Under the stacker's carriage plate hangs an upright saddle, 15 mm thick, that carries the lifting column. Each time the carriage hits its shock absorber, the column tries to tip the saddle about its upper edge with some 300 N m, one way at one end of the travel and the other way at the other. Please brace the corner between the saddle's back and the carriage's underside.

The saddle has four M8 threads there, 24 mm apart across and 40 in height, centred 35 mm below the carriage. The carriage plate is 20 mm thick, ends 32 mm behind the saddle and can be drilled for M6 from above. Three M6 already hold the saddle's top edge to it, in the middle of the saddle's thickness. Across, you have 88 mm between a gantry tube and the lift's drive plate: 49 to one side of the threads' middle, 39 to the other. Keep within 100 mm downward. 60 robots a year, each with one.

A thin gusset would leave room for few screws, and here the screws do the work. So the brace is a solid block of 6061, 72 wide, 70 high and 32 deep, which fits the gap with 3 mm left on the tight side.

Three M6 from above go into its top, 20 mm behind the saddle and 26 apart. When the saddle tips over its front edge they pull at 20 + 15 = 35 mm: 300 / 0.035 = 8.6 kN, or 2.9 kN each if the brace takes it all. The threads are 19 mm deep. When it tips the other way, the block's rear edge presses on the carriage 47 mm from the saddle's front. The saddle's own three M6 then pull at 47 - 7.5 = 39.5 mm: 300 / 0.0395 = 7.6 kN, or 2.5 kN each.

Four M8 pass through the 32 mm into the saddle and carry the larger force, 8.6 kN, by friction, 2.1 kN each. The block is squared on the mill, since both faces must seat fully.

CAD program (build123d, mm):

```python
"""Saddle brace. Ties the saddle's back to the carriage against the traverse's jolts. Origin: the middle of its edge in that corner."""

from build123d import *

X, Y, Z = Vector(1, 0, 0), Vector(0, 1, 0), Vector(0, 0, 1)
SIDES = (-1, 1)
CUT = Mode.SUBTRACT


def grid(a, b):
    return [(i * a / 2, j * b / 2) for i in SIDES for j in SIDES]


def row(count, pitch):
    return [(k - (count - 1) / 2) * pitch for k in range(count)]


PITCH = {3: 0.5, 4: 0.7, 5: 0.8, 6: 1, 8: 1.25, 10: 1.5, 12: 1.75, 14: 1.5, 16: 2}
CORE = {3: 2.5, 4: 3.3, 5: 4.2, 6: 5, 8: 6.8, 10: 8.5, 12: 10.2, 14: 12.5, 16: 14}
CLEAR = {3: 3.4, 4: 4.5, 5: 5.5, 6: 6.6, 8: 9, 10: 11, 12: 13.5, 16: 17.5}
BRACE = (32, 72, 70)
BRACE_SIDE_HOLES = grid(24, 40)
BRACE_TOP_HOLES = [(20, y) for y in row(3, 26)]


def at(point, z=Z, x=None):
    """A place with its z, and its x if that matters."""
    return Plane(point, x_dir=x if x is not None else (Y if abs(z.X) > 0.9 else X), z_dir=z).location


def block(x0, x1, y0, y1, z0, z1, mode=Mode.ADD):
    with Locations(((x0 + x1) / 2, (y0 + y1) / 2, (z0 + z1) / 2)):
        Box(abs(x1 - x0), abs(y1 - y0), abs(z1 - z0), mode=mode)


def bosses(points, way, d, length, mode=Mode.ADD):
    with Locations(*[at(p, way) for p in points]):
        Cylinder(d / 2, length, align=(Align.CENTER, Align.CENTER, Align.MIN), mode=mode)


def holes(points, out, d, depth):
    """Holes into the face that looks toward out."""
    bosses(points, -out, d, depth, CUT)


def tapped(points, out, m, depth):
    """Blind threads, drilled three pitches deeper."""
    holes(points, out, m, depth)
    holes(points, out, CORE[m], depth + 3 * PITCH[m])


def level(points, z):
    return [(x, y, z) for x, y in points]


reach, width, height = BRACE
with BuildPart() as p:
    block(0, reach, -width / 2, width / 2, -height, 0)
    holes([(reach, y, z - height / 2) for y, z in BRACE_SIDE_HOLES], X, CLEAR[8], reach)
    tapped(level(BRACE_TOP_HOLES, 0), Z, 6, 19)

result = p.part
```
